This arm carries a welding-wire spool on a robot's turning column, and leads the wire off toward the feeder; x runs forward from the waist axis, heights are from the robot's foot. The column's left face, 156 mm from the middle, has four M8 threads at x = ±45 mm, heights 238 and 266; the spool holder, 17 kg when full with its weight about 64 mm outside the arm, has its centre at x = −58, height 428, and three M6 screws on a 22 mm circle. About 225 mm behind and 54 above that centre stands a 30 mm roller that rises 48 mm from its seat on an M10 screw, and about 200 behind and 102 above it a wire guide with two M6 screws 30 mm apart; everything swings past a power source 357 mm from the waist axis, and 400 arms are made a year.

All the seats can lie on one plate, so the arm is laser cut from 6 mm mild steel with a single bend. The holder's M6 screws thread into the plate itself.

The power source calls for the bend. On a straight plate the roller's outer end would swing at 364 mm and strike the cabinet. With the tail turned in by 23° it passes at about 342 mm, 15 mm clear.

The weight, 17 × 9.81 = 167 N at 64 mm, bends the plate outward. Across the upper M8 holes about 140 mm of width remains, and the stress at rest is 10,700 / 840 = 13 MPa, which leaves ample room for starts and stops.

The front edge slopes back toward the top, and the tail's upper end carries both guide and roller.

The part in CadQuery (millimetres):

```python
"""Spool arm."""

import math
import cadquery as cq

TAP_SIZE = 6
CLEAR = {6: 6.6, 8: 9, 10: 11}

SPOOL_Y = 156  # the column's left face, which this arm is screwed to
SPOOL_BOLTS = [(u * 45, z) for u in (-1, 1) for z in (238, 266)]

SPOOL_T, SPOOL_KNEE, SPOOL_BEND, KNEE_Z = 6, -120, 23, (270, 482)  # the arm's tail is bent in, so that it passes the power source
BEND = math.radians(SPOOL_BEND)
SPOOL_FACE = cq.Plane(origin=(0, SPOOL_Y, 0), xDir=(1, 0, 0), normal=(0, -1, 0))
SPOOL_TAIL = cq.Plane(
    origin=(SPOOL_KNEE, SPOOL_Y, 0),
    xDir=(math.cos(BEND), math.sin(BEND), 0),
    normal=(math.sin(BEND), -math.cos(BEND), 0),
)
SPOOL_ARM = [(SPOOL_KNEE - 10, KNEE_Z[0]), (-100, KNEE_Z[0], 12), (-62, 226, 4), (62, 226, 4), (62, 290, 20), (-20, KNEE_Z[1], 30), (SPOOL_KNEE - 10, KNEE_Z[1])]
TAIL_SIDE = [(10, KNEE_Z[1]), (-45, KNEE_Z[1], 30), (-133, 572, 5), (-198, 484, 12), (-176, 460, 10), (-147, 474, 6), (-171, 427, 4), (-69, 306, 40), (-25, KNEE_Z[0], 20), (10, KNEE_Z[0])]
SPOOL = (-58, SPOOL_Y + SPOOL_T, 428)
AXLE_CIRCLE = 22
GUIDE_AT, GUIDE_SLOPE = (-145, 530), math.radians(120)
GUIDE_BOLTS = [(GUIDE_AT[0] + v * 15 * math.sin(GUIDE_SLOPE), GUIDE_AT[1] - v * 15 * math.cos(GUIDE_SLOPE)) for v in (-1, 1)]
ROLLER = (-175, 482)


def side(corners, plane):
    """A slab through corners (u, v), or (u, v, radius) where they are rounded."""
    slab = cq.Workplane(plane).workplane(offset=-20).polyline([c[:2] for c in corners]).close().extrude(40)
    for u, v, radius in (c for c in corners if len(c) > 2):
        corner = plane.toWorldCoords((u, v, 0)).toTuple()
        slab = slab.edges(cq.selectors.NearestToPointSelector(corner)).fillet(radius)
    return slab


# A strip with one bend. The inner radius of the bend is one thickness.
near_end = SPOOL_TAIL.toWorldCoords((-210, 0, 0))
far_end = SPOOL_TAIL.toWorldCoords((-210, 0, -SPOOL_T))
far_knee = SPOOL_KNEE - SPOOL_T * math.tan(BEND / 2)
strip = (
    cq.Workplane("XY", origin=(0, 0, 220))
    .polyline([
        (near_end.x, near_end.y),
        (SPOOL_KNEE, SPOOL_Y),
        (70, SPOOL_Y),
        (70, SPOOL_Y + SPOOL_T),
        (far_knee, SPOOL_Y + SPOOL_T),
        (far_end.x, far_end.y),
    ])
    .close()
    .extrude(360)
)
strip = strip.edges(cq.selectors.NearestToPointSelector((SPOOL_KNEE, SPOOL_Y, 400))).fillet(SPOOL_T)
strip = strip.edges(cq.selectors.NearestToPointSelector((far_knee, SPOOL_Y + SPOOL_T, 400))).fillet(2 * SPOOL_T)

sides = side(SPOOL_ARM, SPOOL_FACE).union(side(TAIL_SIDE, SPOOL_TAIL))
arm = strip.intersect(sides)

# screws to the column, and threads for the spool's axle
arm = arm.copyWorkplane(cq.Workplane(SPOOL_FACE)).pushPoints(SPOOL_BOLTS).circle(CLEAR[8] / 2).cutThruAll()
arm = (
    arm.copyWorkplane(cq.Workplane("XZ", origin=SPOOL))
    .polarArray(AXLE_CIRCLE / 2, -90, 360, 3)
    .circle(TAP_SIZE / 2)
    .cutThruAll()
)

# guide and roller on the tail
arm = arm.copyWorkplane(cq.Workplane(SPOOL_TAIL)).pushPoints(GUIDE_BOLTS).circle(CLEAR[6] / 2).cutThruAll()
arm = arm.copyWorkplane(cq.Workplane(SPOOL_TAIL)).pushPoints([ROLLER]).circle(CLEAR[10] / 2).cutThruAll()

result = arm
```
